- Cover for the pocket that holds three small servo amplifiers in a robot's elbow. It comes off for repairs.
- It lies on a flat, milled boss: a disc 118 across with a rib 34 wide that runs up to 92 above the disc's centre. The inner corners between them have a radius of 10.5.
- The pocket is 105 across and 15 deep; the amplifiers' plugs stand 14.5 high. A cable way continues up the rib to 86, 18 wide.
- Threads in the boss: five M3, 4 deep. Three are on a 111 circle, at the bottom and every 120°; two are at x = ±13, 80 above the centre.
- Glaze mist outside must not reach the amplifiers.
- No load but handling. 30 wanted each year.

Nothing loads this cover, so flat sheet will do: 5052-H32, laser cut, with no bends. At 2 mm it lies flat between screws that are far apart, and an M3 x 6 button head then uses just the 4 mm of thread in the boss.

The pocket leaves a rim only 6.5 mm wide, too narrow for a gasket with screw holes through it. I seal with liquid gasket instead, which needs nothing but two flat faces.

The outline follows the boss 0.5 mm inside its edge. A slightly misplaced lid then never overhangs, and no sharp sheet edge stands out. The inner corners grow to a radius of 11 to keep that margin, and the rib's top corners are rounded to 3. The screw holes are 3.4, which leaves 1.3 mm of metal to the edge at the disc.

The part in CadQuery (millimetres):

```python
"""Elbow lid."""

import math
import cadquery as cq

LEAD = 0.5  # the lid's outline lies this far inside the boss's edge
CLEAR = {2: 2.4, 2.5: 2.9, 3: 3.4, 4: 4.5, 5: 5.5, 6: 6.6}
ELBOW_BOSS_D = 118
ELBOW_FOOT = 68
FOREARM_Z = 92
ELBOW_RIB = 34
ELBOW_LID_PCD, ELBOW_LID_TOP = 111, (13, 80)
MILL_R = 10.5
LID_T = 2


def circle_of(pcd, count, start=0):
    return [(pcd / 2 * math.cos(a), pcd / 2 * math.sin(a)) for a in (math.radians(start + 360 * k / count) for k in range(count))]


ELBOW_LID_SCREWS = [*circle_of(ELBOW_LID_PCD, 3, -90), (-ELBOW_LID_TOP[0], ELBOW_LID_TOP[1]), ELBOW_LID_TOP]


def keyhole(height, inset=0):
    """The elbow bracket's boss with the rib that runs up from it."""
    rib = cq.Workplane("XY").box(ELBOW_RIB - 2 * inset, FOREARM_Z - inset, height, centered=(True, False, False))
    return (
        cq.Workplane("XY")
        .circle(ELBOW_BOSS_D / 2 - inset)
        .extrude(height)
        .union(rib)
        .edges("|Z")
        .edges(cq.selectors.BoxSelector((-ELBOW_RIB, 1, -1), (ELBOW_RIB, ELBOW_FOOT, height + 1)))
        .fillet(MILL_R + inset)
    )


screw_holes = cq.Workplane("XY").pushPoints(ELBOW_LID_SCREWS).circle(CLEAR[3] / 2).extrude(LID_T)

result = keyhole(LID_T, LEAD).edges("|Z").edges(">Y").fillet(3).cut(screw_holes)
```
